Chassis of a slide-in server power supply; the other parts hang on it. Datum: outer bottom left front corner, x right, y back, z up, in mm.
- Forms the floor and left side of a case 68 x 183 x 39.6.
- Fan centred at x 21.9, z 20.4, from y 2.3 to 30.3. It is 40 high at its corners, 38.6 over its middle 20.
- Circuit board underside at z 4; M3 screws at (x, y) 6, 34.8; 61, 27.3; 61, 93; 6, 178.3; 50.5, 178.3.
- M2.5 countersunk screws with small 90° heads, 4 across and 0.75 deep, through the left side, heads flush, at (y, z) 37, 34.6; 140, 34.6; 178, 12; 178, 29.
- Handle's left pivot at y -7, z 19.2: a 2 mm rivet end, pulled forwards with 50 N.
- Three contact fingers, 3 high, pass through the left side at z 11, 18 and 25, from y 34.8 to 50.
- From y 150 back, the cover rests over the left side at z 35.2.
- The cover's right side, inner face at x 67.2, closes over the base's right edge. Its three tabs, 7 wide at y 11.5, 91 and 168.5, turn in at floor level to x 65.2.
- Front panel's right flange, in line with the base's right rim, ends at y 17.
- Dry indoor air. 200,000 a year.

The base is 0.8 mm galvanised steel from a progressive die, which suits 200,000 a year and a part made of bends and holes. One bend joins floor and left wall. A rim 6.5 mm high stiffens the floor's right edge.

The fan's lower corners reach z 0.4, inside the floor's thickness, so the floor is cut away there with 0.5 mm around them. Between the corners the fan's underside is at z 1.1, and a lip 19 mm wide runs under it with 0.3 mm clear.

The wall runs forward into a rounded ear, 6.4 mm wide, for the handle. At its countersunk hole 50 N gives about 16 MPa of tension. The rivet's offset load bends the ear as well, so that needs a pull test.

Five 4.2 mm holes take press-in standoffs. Four of them lie closer to an edge than the 6 mm or so from the centre that such M3 standoffs usually ask: 3.6 mm at 61, 93, 4.0 mm at 6, 34.8 and 4.7 mm at the two rear ones. There the edge can bulge and the standoff hold less, so the press tool must back these edges, and push-out and torque need a test before the base is made. The finger windows are 3.8 mm high, 0.4 more than the fingers on each side. From y 150 the wall drops to 35.2 to pass under the cover.

CAD program (FreeCAD, mm):

```python
"""Base. Floor, cut away at the fan's corners and with a lip between them, left wall with the handle's ear, and a low right rim."""

import math

import FreeCAD as App
import Part
from FreeCAD import Vector

WIDTH, LENGTH, HEIGHT = 68, 183, 39.6
T = 0.8  # sheet thickness, and inside radius of the bends
R = 2 * T  # outside radius of the bends
RELIEF, PLAY = 1, 0.2
KEY_Y = 150
KEY_Z = 36
RIM_Z = 6.5
COVER_TABS = (11.5, 91, 168.5)
COVER_TAB_W = 7
PANEL_Y = 17
COVER_SCREWS_LEFT = [(37, 34.6), (140, 34.6)]
GRILLE_SCREWS = [(178, 12), (178, 29)]
SCREW_HEAD = 4
SCREW_HOLE = 2.9
RIVET_PLAY = 0.1
RIVET_FLARE = 1.2
SPRING_Y = 50
SPRING_ZS = (11, 18, 25)
SPRING_W = 3
SPRING_L = 12
SPRING_TIP = 3.2
FAN = 40
FAN_DEPTH = 28
FAN_X = 21.9
FAN_Y = 2.3
LIP_W = 19
FAN_GAP = 0.5  # between the fan's corners and the floor's edges
PIVOT_Y = -7
PIVOT_Z = 19.2
EAR_R = 3.2
TENON_D = 2
BOARD_SCREWS, STANDOFF_D = [(6, 34.8), (61, 93), (61, 27.3), (6, 178.3), (50.5, 178.3)], 4.2

UPRIGHT = App.Rotation(Vector(1, 1, 1), 120)  # stands a flat plate up: its x along Y, its y along Z


def plate(points):
    """A flat plate of sheet thickness on a closed outline."""
    outline = [Vector(u, v, 0) for u, v in points]
    return Part.Face(Part.makePolygon(outline + outline[:1])).extrude(Vector(0, 0, T))


def round_corners(shape, corners, radius):
    """Round a flat plate at the given corners of its outline."""
    middles = [Vector(u, v, T / 2) for u, v in corners]
    edges = [e for e in shape.Edges if any((e.CenterOfMass - m).Length < 1e-4 for m in middles)]
    return shape.makeFillet(radius, edges)


def span(u0, u1, v0, v1, radius):
    """A rounded rectangle between two pairs of coordinates, of sheet thickness."""
    corners = [(u0, v0), (u1, v0), (u1, v1), (u0, v1)]
    return round_corners(plate(corners), corners, radius)


def bend(x, y0, y1, way):
    """A right-angled bend between the floor and a wall, about the axis at x, bulging left (way -1) or right (way 1)."""
    c = math.sqrt(0.5)
    r = R - T

    def point(u, v):
        return Vector(x + way * u, y0, R + v)

    profile = Part.Wire([
        Part.Arc(point(0, -R), point(R * c, -R * c), point(R, 0)).toShape(),
        Part.LineSegment(point(R, 0), point(r, 0)).toShape(),
        Part.Arc(point(r, 0), point(r * c, -r * c), point(0, -r)).toShape(),
        Part.LineSegment(point(0, -r), point(0, -R)).toShape(),
    ])
    return Part.Face(profile).extrude(Vector(0, y1 - y0, 0))


def countersunk(y, z, hole, head):
    """A hole through the left wall with a 90 degree countersink from the left."""
    start, way = Vector(0, y, z), Vector(1, 0, 0)
    return Part.makeCylinder(hole / 2, T, start, way).fuse(Part.makeCone(head / 2, 0, head / 2, start, way))


cut_x, cut_y, right = FAN_X + FAN / 2 + FAN_GAP, FAN_Y + FAN_DEPTH + FAN_GAP, WIDTH - T - R
lip = [(FAN_X + u * LIP_W / 2, y) for u, y in ((-1, cut_y), (-1, 0), (1, 0), (1, cut_y))]
notches = [(y - COVER_TAB_W / 2 - 0.5, y + COVER_TAB_W / 2 + 0.5) for y in COVER_TABS]
rim = [PANEL_Y + 0.5, *notches[1], *notches[2], LENGTH]

# floor
floor = plate([(cut_x, 0), (right, 0), (right, LENGTH), (R, LENGTH), (R, cut_y), *lip, (cut_x, cut_y)])
floor = round_corners(floor, [*lip, (cut_x, cut_y), (cut_x, 0)], 0.5)
floor = floor.fuse(span(right - 2, WIDTH - T - PLAY, 0, notches[0][0], 0.4))
for y0, y1 in [(notches[0][0], rim[0])] + notches[1:]:
    floor = floor.cut(span(right - RELIEF, WIDTH, y0, y1, 0.5))
for x, y in BOARD_SCREWS:
    floor = floor.cut(Part.makeCylinder(STANDOFF_D / 2, T, Vector(x, y, 0)))

# left wall
top = [(LENGTH, KEY_Z - T), (KEY_Y, KEY_Z - T), (KEY_Y, HEIGHT), (0, HEIGHT)]
wall = plate([(0, R), (LENGTH, R), *top])
wall = round_corners(wall, top, 1)
wall = round_corners(wall, [(0, R)], 0.5)
ear_low, ear_high = Vector(PIVOT_Y, PIVOT_Z - EAR_R, 0), Vector(PIVOT_Y, PIVOT_Z + EAR_R, 0)
ear_sides = Part.makePolygon([ear_low, Vector(0, ear_low.y, 0), Vector(0, ear_high.y, 0), ear_high])
ear_tip = Part.Arc(ear_high, Vector(PIVOT_Y - EAR_R, PIVOT_Z, 0), ear_low).toShape()
ear = Part.Face(Part.Wire(ear_sides.Edges + [ear_tip])).extrude(Vector(0, 0, T))
wall = wall.fuse(ear)
for z in SPRING_ZS:
    wall = wall.cut(
        span(SPRING_Y - SPRING_L - SPRING_TIP - 1, SPRING_Y + 0.5, z - SPRING_W / 2 - 0.4, z + SPRING_W / 2 + 0.4, 0.4)
    )
wall.Placement = App.Placement(Vector(0, 0, 0), UPRIGHT)

# right rim
right_rim = plate([(rim[0], R), (LENGTH, R), (LENGTH, RIM_Z), (rim[0], RIM_Z)])
right_rim = round_corners(right_rim, [(LENGTH, RIM_Z), (rim[0], RIM_Z)], 1)
right_rim.Placement = App.Placement(Vector(WIDTH - R, 0, 0), UPRIGHT)

base = floor.fuse(bend(R, cut_y, LENGTH, -1)).fuse(wall)
for y0, y1 in zip(rim[::2], rim[1::2]):
    base = base.fuse(bend(right, y0, y1, 1))
base = base.fuse(right_rim).removeSplitter()

# screw seats and pivot seat, countersunk from the left
for y, z in COVER_SCREWS_LEFT + GRILLE_SCREWS:
    base = base.cut(countersunk(y, z, SCREW_HOLE, SCREW_HEAD))
base = base.cut(countersunk(PIVOT_Y, PIVOT_Z, TENON_D + RIVET_PLAY, TENON_D + RIVET_FLARE))

result = base.removeSplitter()
Part.show(result)
```
